Each blade of a folding drone propeller swings on one of these pivots. Heights are from the underside of the hub, which lies flat on the motor, so nothing may stick out below it.

- Hub: aluminium, 7 mm thick, with an 8 mm hole and a counterbore 12 mm across and 2 mm deep underneath.
- Blade root: nylon, 8.2 mm bore, from 8 to 14.5 mm.
- Also on the pivot, with 8.2 mm bores: a 1 mm plastic washer under the root and another on top, then a 0.5 mm steel shim and two disc springs, which fill the last 1.3 mm below the plate.
- Top plate: from 17.3 to 21.3 mm, with an 8.1 mm hole. An M5 × 12 flanged screw from above holds it down.
- The blade pulls sideways with 1.8 kN at 4,000 rpm and must still swing freely by hand when stopped.
- The pivot itself must not turn or work loose.
- Used outdoors; 6,000 a year.

The pull acts between hub and plate, so I hold the pivot in both. But the plate's hole leaves 0.075 mm all round, and the shank itself bends by less than 0.01 mm, so at first the hub holds the pivot alone. On the 30 mm² left round the M5 thread, 1.8 kN is 60 MPa in shear, and its lever of 4 mm above the thread's end adds about 170 MPa in bending. Once the pivot has leaned against the plate, the hub, being nearer, takes 59 %, which leaves 35 MPa in shear and about 108 MPa in bending. Stainless 303 yields at 205 MPa or more, so it bears even the first case, with little to spare. It does not rust in the nylon, and turns and taps easily. The seat in the aluminium is only 4.5 mm long and may give a little under that lever, so whether it stays tight at 4,000 rpm is still to be tested.

The screw is not part of the pivot. It only holds the plate, in a thread 14 mm deep.

A head 11 mm across and 1.8 mm thick sits in the counterbore, 0.2 mm short of the underside, and stops the bush pulling up through the hub. Above it a knurled seat, 0.04 mm tight, keeps it from turning. The rest is a plain 7.95 mm shank, on which the blade swings and the plate locates. It ends flush with the plate. Everything but the head's face is turned in one chucking, so seat and shank are in line.

CAD program (CadQuery, mm):

```python
"""Blade bush. Takes the blade's pull in double shear, between hub and plate; its screw only holds the plate down."""

import cadquery as cq

HUB_T = 7
HUB_PLATE_T = 4
ROOT_T = 6.5
BLADE_BUSH_D = 8
WASHER_T = 1
SHIM_T = 0.5
BUSH_HEAD, BUSH_SEAT, BUSH_THREAD = (11, 1.8), (12, 2), 14  # the bush's head, its counterbore under the hub, and its M5 thread
BUSH_PRESS, BUSH_PLAY = 0.04, 0.05
SPRING_GAP = 1.3
HUB_GAP = round(ROOT_T + 2 * WASHER_T + SHIM_T + SPRING_GAP, 1)


def bush_profile():
    """(radius, height) up the blade's bush, from the hub's underside: head, knurled seat, and a plain shank that ends in the plate."""
    head, seat, shank = BUSH_HEAD[0] / 2, (BLADE_BUSH_D + BUSH_PRESS) / 2, (BLADE_BUSH_D - BUSH_PLAY) / 2
    shoulder, top = BUSH_SEAT[1], HUB_T + HUB_GAP + HUB_PLATE_T
    return [(head, shoulder - BUSH_HEAD[1]), (head, shoulder), (seat, shoulder), (seat, HUB_T - 0.5), (shank, HUB_T), (shank, top - 0.4), (shank - 0.4, top)]


points = bush_profile()
bush = (
    cq.Workplane("XZ")
    .polyline([(0, points[0][1]), *points, (0, points[-1][1])])
    .close()
    .revolve(360, (0, 0, 0), (0, 1, 0))
    .faces(">Z")
    .workplane()
    .hole(4.2)
    .faces(">Z")
    .workplane()
    .hole(5, BUSH_THREAD)  # M5
)

result = bush
```
